In a toy car's gearbox, this double gear takes the drive from one shaft and hands it back to the same shaft, slower.

Requirements, with axial positions from the spacer tube that stops it on one side:
- Turns freely on a 4.2 mm brass sleeve; the stop on the other side is at 7.9 mm.
- Parallel shaft 13 mm away. All teeth are module 0.5, 20 degrees.
- Driven by a 12-tooth nylon pinion, shift +0.3, with teeth up to 4.7 mm; reduction 3.33.
- Drives a 38-tooth nylon wheel, shift -0.3, from 5.2 to 7.5 mm; reduction 2.71.
- The driving gear also has a disc of 9.9 mm radius, which ends at -0.3 mm.
- 450 rpm idle; 24 mN m at motor stall.
- Greased, in a closed case. 50,000 a year.

The two reductions fix the teeth at 40 on the wheel and 14 on the pinion, and both pairs fit the 13 mm centres. The shifts mirror those of the mates: -0.3 on the wheel and +0.3 on the pinion, which strengthens the small teeth.

At stall the pinion's teeth carry 24 / 3.5 = 6.9 N. Over the mate's 2.3 mm face, with a form factor of 0.3, that is about 20 MPa. Moulded acetal takes it and runs well against nylon.

The wheel is 2.3 mm wide and runs between the disc and the 38-tooth wheel on the other shaft. The gear is 7.5 mm long over all and has 0.4 mm of end play. A 0.4 mm collar on its back is the running face, which keeps the web off the spacer tube.

The bore is 4.32 mm, 0.12 over the sleeve. The mould's gate sits in a 0.5 mm deep well in the web, so its stub touches nothing.

The model, in CadQuery:

```python
"""First compound gear. z = 0 is the back of its wheel; the collar's face, which runs on the spacer tube, is at z = -0.4."""

from math import acos, cos, degrees, pi, radians, sin, tan
import cadquery as cq

DRAFT = 0.8
SLOPE = tan(radians(DRAFT))
SLEEVE_D = 4.2
MODULE = 0.5
BACKLASH = 0.08
PINION_SHIFT = 0.3
STAGES = [(12, 40), (14, 38), (12, 40)]
IDLE_PLAY = 0.12
GEAR_W = 2.3
COLLAR_H, GATE_R, GATE_WELL_D, GATE_WELL_H = 0.4, 6, 2.6, 0.5  # each gear runs on a collar, and its gate lies sunk in the web
FIRST_L = 7.1


def polar(r, angle, x=0.0):
    return x + r * cos(radians(angle)), r * sin(radians(angle))


def post(x, y, diameter, root, tip):
    """A round boss or core pin that has this diameter at its tip and grows toward its root."""
    height = abs(tip - root)
    return cq.Workplane(
        obj=cq.Solid.makeCone(
            diameter / 2 + height * SLOPE,
            diameter / 2,
            height,
            pnt=cq.Vector(x, y, root),
            dir=cq.Vector(0, 0, tip - root),
        )
    )


def turned(points):
    """The solid of revolution of an outline in radius and z."""
    return cq.Workplane("XZ").polyline(points).close().revolve(360, (0, 0), (0, 1))


def spur(teeth, shift):
    """An involute outline of 20 deg with a tooth on its x axis."""
    pressure = radians(20)
    r = MODULE * teeth / 2
    base, root, tip = r * cos(pressure), r + MODULE * (shift - 1.25), r + MODULE * (shift + (0.85 if shift > 0 else 1))
    thick = MODULE * (pi / 2 + 2 * shift * tan(pressure)) - BACKLASH / 2
    half = lambda at: degrees(thick / 2 / r + tan(pressure) - pressure - tan(a := acos(min(base / at, 1))) + a)
    foot = max(base, root)
    flank = (foot + tip) / 2
    gear = cq.Workplane("XY").moveTo(*polar(root, -half(foot)))
    for k in range(teeth):
        middle = 360 * k / teeth
        if root < foot:
            gear = gear.lineTo(*polar(foot, middle - half(foot)))
        gear = (
            gear.threePointArc(polar(flank, middle - half(flank)), polar(tip, middle - half(tip)))
            .lineTo(*polar(tip, middle + half(tip)))
            .threePointArc(polar(flank, middle + half(flank)), polar(foot, middle + half(foot)))
        )
        if root < foot:
            gear = gear.lineTo(*polar(root, middle + half(foot)))
        if k < teeth - 1:
            gear = gear.lineTo(*polar(root, middle + 360 / teeth - half(foot)))
    return gear.close()


def round_bore(diameter, length, mouth=0.0):
    r = diameter / 2
    return turned([(0, mouth), (r + 0.3, mouth), (r, mouth + 0.3), (r, length), (0, length)])


def collar(diameter):
    """The thrust face on the back of a gear."""
    return post(0, 0, diameter, 0, -COLLAR_H)


def gate_well():
    return post(GATE_R, 0, GATE_WELL_D, 0, GATE_WELL_H)


wheel_teeth = STAGES[0][1]
pinion_teeth = STAGES[1][0]
length = FIRST_L
shaft = SLEEVE_D

result = (
    spur(wheel_teeth, -PINION_SHIFT)
    .extrude(GEAR_W)
    .union(spur(pinion_teeth, PINION_SHIFT).extrude(length))
    .union(collar(shaft + 2))
    .cut(gate_well())
    .cut(round_bore(shaft + IDLE_PLAY, length, -COLLAR_H))
)
```
